- A thin red line round the front of a camera's cylindrical head. It is only seen, and carries no load.
- It lies between two metal parts on one axis: the head shell, 64.4 mm outside and 61.0 mm in the bore, and a front ring with a shoulder of the same 64.4 mm.
- The front ring's 60.7 mm spigot passes through it into the shell and is bonded there.
- The gap between shell and shoulder may be set anywhere from 0.8 to 1.5 mm.
- The colour must end sharply on both sides and survive sun, wiping and -10 to 40 °C.
- The ring must not be felt as a raised edge.
- 20,000 a year.

A line painted on the shell would need masking on both sides, and its edges would wander. A separate ring has two sharp edges of its own. Aluminium 6061 takes a red anodised colour on every face, which doesn't chip like paint, and the ring can be turned and parted from tube.

It needs no fastening: the shell and the front ring's shoulder trap it. The bore is 60.8 mm, which leaves 0.05 mm all round on the spigot and so centres it. The outside is 64.3 mm, 0.05 mm below its neighbours, so a finger doesn't catch on it.

At 1.1 mm thick the line is plain to see and within the allowed gap. The section, 1.75 x 1.1 mm, is a plain rectangle with no other features.

The model, in CadQuery:

```python
"""Accent ring."""

import cadquery as cq

HEAD_R = 32.2
ACCENT_T = 1.1
MOUTH_R = 30.5

SPIGOT_R = MOUTH_R - 0.15
ACCENT_RADII = (SPIGOT_R + 0.05, HEAD_R - 0.05)

inner, outer = ACCENT_RADII
result = cq.Workplane("XY").circle(outer).circle(inner).extrude(ACCENT_T)
```
